This is the right-hand wall of a rotary mower's deck; it keeps stones in and meets the ground first. Heights count from the deck's top face, lengths rearward from the blade's axis, widths from the centre plane. The wall hangs from a 4 mm deck plate whose edge lies at 270 mm up to y = -112, at 288 from -62 to 108, and at 154.5 from 273 to the rear end at 368. The blade sweeps a 275 mm radius, its underside at -101. In front, from y = -384, a lip slopes down at 50 degrees, and a flap 528 mm wide hangs from it at 75 degrees. Frame and track parts leave 276 mm of width ahead of y = -130 and 289 behind. On a hump the wall's foot may carry 0.85 kN. We build 800 mowers a year.

The wall has to pass the blade and the track parts closely, so it follows the deck's edge in upright folds. At the sides its inner face stands at 283.5 mm, 8 mm clear of the blade; in front it draws in to 268.5 mm outside, clear of the tensioning gear.

I laser-cut and fold it from 3 mm S235, in one piece from nose to tail. The nose runs on under the sloping lip and beside the flap, 1.5 mm from its edge, so that no stone leaves by the front corner.

The plain lower edge lies at -106, already 5 mm below the blade. From y = -378 to -170 it is folded inward to a skid 25 mm wide, whose underside at -112 touches first. Spread along the skid, 0.85 kN bends the flange at about 33 MPa. Relief slots free the fold at both ends, and the skid's corners are cut off at a slant.

The part in OpenSCAD (millimetres):

```openscad
// Right skirt.

$fn = 96;
eps = 0.01;

SKIRT_T = 3;
PLATE = 4;
DECK_Z = 144;
SKIRT_Z = 32;
DECK_FRONT = -384;
DECK_REAR = 376;
SKIRT_X = 267;
SKIRT_LINE = [[SKIRT_X, DECK_FRONT + 20], [SKIRT_X, -112], [285, -62], [285, 108], [151.5, 273], [151.5, DECK_REAR - 8]];
// each skirt's lower edge is folded in to a skid, which meets the ground first
SKID_YS = [-378, -170];
SKID_W = 25;
SKID_PROUD = 6;
FLAP_ANGLE = 50;
FLAP_HANG = 75;

SKID_Z = SKIRT_Z - DECK_Z;
SKIRT_EDGE = SKID_Z + SKID_PROUD;

function polar(r, angle, about = [0, 0]) = about + r * [cos(angle), sin(angle)];
function unit(v) = v / norm(v);
function xy(p) = [p[0], p[1]];

// The points of an arc of radius r that rounds the corner at.
function arc(before, at, after, r) =
    let (
        u = unit(before - at),
        v = unit(after - at),
        half = acos(u * v) / 2,
        centre = at + unit(u + v) * r / sin(half),
        start = at + u * r / tan(half) - centre,
        a = atan2(start[1], start[0]),
        sweep = -sign(cross(u, v)) * (180 - 2 * half),
        steps = ceil(abs(sweep) * $fn / 360)
    )
    [for (i = [0:steps]) polar(r, a + sweep * i / steps, centre)];

// A face through corners [x, y] or rounded corners [x, y, radius].
module outline(points) {
    n = len(points);
    polygon([
        for (i = [0:n - 1])
            let (p = points[i])
            each len(p) == 2
                ? [p]
                : arc(xy(points[(i + n - 1) % n]), xy(p), xy(points[(i + 1) % n]), p[2])
    ]);
}

// One side of a folded sheet: 1 is left of the line, -1 is right.
function fold_side(line, t, r, side) =
    let (n = len(line))
    [for (i = [0:n - 1])
        let (
            j = max(i, 1),
            k = min(i, n - 2),
            u = unit(line[j] - line[j - 1]),
            v = unit(line[k + 1] - line[k]),
            w = u + v,
            p = line[i] + [-w[1], w[0]] / (1 + u * v) * side * t / 2
        )
        i == 0 || i == n - 1 ? p : [p[0], p[1], cross(u, v) * side > 0 ? r : r + t]];

// The section of sheet t thick, folded along a centre line with inside radius r.
module folded(line, t, r) {
    left = fold_side(line, t, r, 1);
    right = fold_side(line, t, r, -1);
    outline(concat(left, [for (i = [len(right) - 1:-1:0]) right[i]]));
}

// Extrudes a face drawn in (y, z).
module along_x(x0, x1) {
    translate([x0, 0, 0]) rotate([90, 0, 90]) linear_extrude(x1 - x0) children();
}

// Extrudes a face drawn in (x, z).
module along_y(y0, y1) {
    translate([0, y1, 0]) rotate([90, 0, 0]) linear_extrude(y1 - y0) children();
}

module along_z(z0, z1) {
    translate([0, 0, z0]) linear_extrude(z1 - z0) children();
}

// Its nose runs on under the lip and beside the flap, and shuts the front corner against thrown stones
module left_skirt() {
    inner = SKIRT_X - SKIRT_T / 2;
    outer = SKIRT_X + SKIRT_T / 2;
    y0 = SKID_YS[0];
    y1 = SKID_YS[1];
    lip = [DECK_FRONT + PLATE * tan(FLAP_ANGLE / 2), -PLATE];
    lip_end = polar(31, 180 + FLAP_ANGLE, lip);
    knee = lip_end - [11, 4];
    toe = [knee[0] + (SKIRT_EDGE - knee[1]) / tan(FLAP_HANG), SKIRT_EDGE];
    nose_end = DECK_FRONT + 20 + eps;

    difference() {
        union() {
            along_z(SKIRT_EDGE, -PLATE)
                folded(SKIRT_LINE, SKIRT_T, PLATE);
            along_x(inner, outer)
                outline([
                    [nose_end, -PLATE],
                    [lip[0], lip[1], PLATE + 1],
                    lip_end,
                    knee,
                    [toe[0], toe[1], 3],
                    [nose_end, SKIRT_EDGE]
                ]);
            along_y(y0, y1)
                folded([
                    [SKIRT_X, SKIRT_EDGE + 5],
                    [SKIRT_X, SKID_Z + SKIRT_T / 2],
                    [outer - SKID_W, SKID_Z + SKIRT_T / 2]
                ], SKIRT_T, SKIRT_T);
        }
        for (end = [[y0, -1], [y1, 1]]) {
            y = end[0];
            way = end[1];
            // bend relief
            translate([inner - eps, min(y, y + way * SKIRT_T), SKIRT_EDGE - eps])
                cube([SKIRT_T + 2 * eps, SKIRT_T, SKIRT_T + eps]);
            // skid's tapered end
            along_z(SKID_Z - eps, SKID_Z + SKIRT_T + eps)
                polygon([
                    [outer - SKID_W - eps, y + way * 2 * eps],
                    [outer - 10 + eps, y + way * 2 * eps],
                    [outer - SKID_W - eps, y - way * (30 + 2 * eps)]
                ]);
        }
    }
}

mirror([1, 0, 0]) left_skirt();
```
